An underwater strut hangs from the stern of an unmanned boat between two upright side plates, and we need those plates. They join a 316 back plate on the transom and a 316 shelf above.

Take y aft from the back plate's rear face and z from the shelf's underside. The back plate reaches down to z -114. The strut is 36 mm thick and is held by two shoulder screws, 12 mm in diameter, at y 69, z -43 and y 93, z -105. They must sit without play. Wave thrust of up to 287 N acts at z -853, which puts about 3.5 kN on each screw, shared by both plates. A cable crosses behind the strut's top, with its front side at y 112. A fairing leaves room down to z -121. Salt water reaches everything. Twenty a year.

Each plate takes half of 3.5 kN at each screw. In 5 mm sheet the hole's edge is pressed at 1,750 / (12 x 5) = 29 MPa, low for 316. The same steel as back plate and shelf welds without trouble and stands salt water.

The outline is laser-cut. Its front edge is 108 mm long for the weld to the back plate, and its straight top is welded to the shelf, so two edges hold it against sideways push. The lower edge drops to z -120. That leaves 9 mm of steel under the lower hole. The rear edge ends at y 109, 3 mm short of the cable.

Welding pulls plates out of line, so the 12 mm holes aren't finished on the laser. They are drilled and reamed through both plates after welding. The screws then fit both sides and carry the thrust in shear.

CAD program (FreeCAD, mm):

```python
"""Stern cheek, drawn flat: x runs aft, y up, and z through the sheet. The brief's y 0 lies at x 4615 here, and its z 0 at y 883."""

import FreeCAD as App
import Part
from FreeCAD import Vector

STERN = 4610
PLATE_T = 5  # fixtures and mast feet
FOIL_Z = 30  # height of both axles
STERN_AXLE = 4696
STERN_STRUT_BOLTS = ((-12, 810), (12, 748))  # y, z from the axle
FITTED_D = 12
ACTUATOR_Z = 888  # top of the shelf, on which the rudder's actuator stands

STERN_CHEEK_HOLES = [(STERN_AXLE + y, FOIL_Z + z) for y, z in STERN_STRUT_BOLTS]
SHELF_Z = ACTUATOR_Z - PLATE_T

root, tip = STERN + PLATE_T, STERN_AXLE + 28
points = [(root, 775), (root + 50, 763), (tip, 763), (tip, SHELF_Z), (root, SHELF_Z)]
outline = Part.makePolygon([Vector(x, y, 0) for x, y in [*points, points[0]]])
cheek = Part.Face(outline).extrude(Vector(0, 0, PLATE_T))
for x, y in STERN_CHEEK_HOLES:
    cheek = cheek.cut(Part.makeCylinder(FITTED_D / 2, PLATE_T, Vector(x, y, 0)))

result = cheek
Part.show(result)
```
